On the roof of an imaging cabinet stands a hood: a column at the rear and a flat canopy that reaches forward over the camera. This part forms both sides of the column and the rim round the canopy. Heights are from the cabinet roof, depths from the cabinet's back.

- Sides flush with the cabinet, which is 272 mm wide.
- The back panel lies at depth 0 and runs into the top panel, at height 115 mm, by an outer radius of 14.2 mm.
- The front panel lies at depth 91 mm and runs into the canopy's underside at height 94 mm.
- Back and front panels have feet that stand on the roof and carry the hood.
- The rim encloses nuts 8 mm wide at depth 171 mm, 25 mm either side of the middle. A tablet clamp needs the space beyond 195 mm.
- Load: tablet, holder and a 10 N push, taken as 23 N downward at depth 268 mm.
- Hands meet its edges. 300 a year.

Sides and rim are one strip of 1.21 mm DC01, so no seam shows round the front. It is laser-cut flat, rolled to the nose, brushed, then welded to the other panels and powder coated.

The sides stay straight for 93 mm, just past the front panel at 91, so that panel meets flat walls. Inside radii of 66, 176 and 66 mm then close the nose at 184 mm. That encloses the nuts and leaves the tablet clamp its space.

Ahead of the column the strip is only a rim, 21 mm high, which spans underside and top. Its rear upper corners are cut to 14.2 mm to follow the top panel. The lower edge stops 1.2 mm above the roof, so the hood stands on its feet and not on this edge.

If the rim alone carried the tablet, it would see 23 x 177 = 4070 N mm at the column. Two walls of 21 x 1.21 mm give 178 mm³, hence 23 MPa. Brushing breaks the edges by 0.3 mm for the hands.

The part in CadQuery (millimetres):

```python
"""Hood band. Both sides of the column, and the rim of the canopy.

The front faces +X. The cabinet's back lies at X = -127, and its roof at Z = 446.
"""

import cadquery as cq

T = 1.21
BEND = 1.5
EDGE_BREAK = 0.3  # brushed on the panels whose cut edges a hand meets
FRONT = 153
SIDE = 136
BACK = -127
ROOF = 446
HOOD_TOP, SOFFIT, COLUMN, HOOD_CORNER = 561, 540, -36, 13
HOOD_PLAN = [(BACK, -SIDE), (-1, -SIDE), (104, 0), (-1, SIDE), (BACK, SIDE)]
SIDE_BEND, FRONT_BEND = 66, 176  # inside radii

# Side view of the band
outline = (
    cq.Workplane("XZ")
    .polyline([
        (BACK, ROOF + T),
        (COLUMN, ROOF + T),
        (COLUMN, SOFFIT),
        (FRONT, SOFFIT),
        (FRONT, HOOD_TOP),
        (BACK, HOOD_TOP),
    ])
    .close()
    .extrude(600, both=True)
    .edges("|Y").edges("<Z").fillet(BEND)
    .edges("|Y").edges("<X").edges(">Z").fillet(HOOD_CORNER + T)
)

# Bent sheet, open at the back, top and bottom
band = (
    cq.Workplane("XY", origin=(0, 0, ROOF))
    .polyline(HOOD_PLAN)
    .close()
    .extrude(HOOD_TOP - ROOF)
    .edges("|Z").edges(">>X[1]").fillet(SIDE_BEND + T)
    .edges("|Z").edges(">X").fillet(FRONT_BEND + T)
    .faces("<X or |Z").shell(-T)
    .intersect(outline)
)

# Both rims of the cut faces: all edges but those across the sheet and along its bends
band = (
    band.edges()
    .filter(lambda e: all(abs(e.Length() - size) > 0.01 for size in (T, HOOD_TOP - SOFFIT)))
    .chamfer(EDGE_BREAK)
)

result = band
```
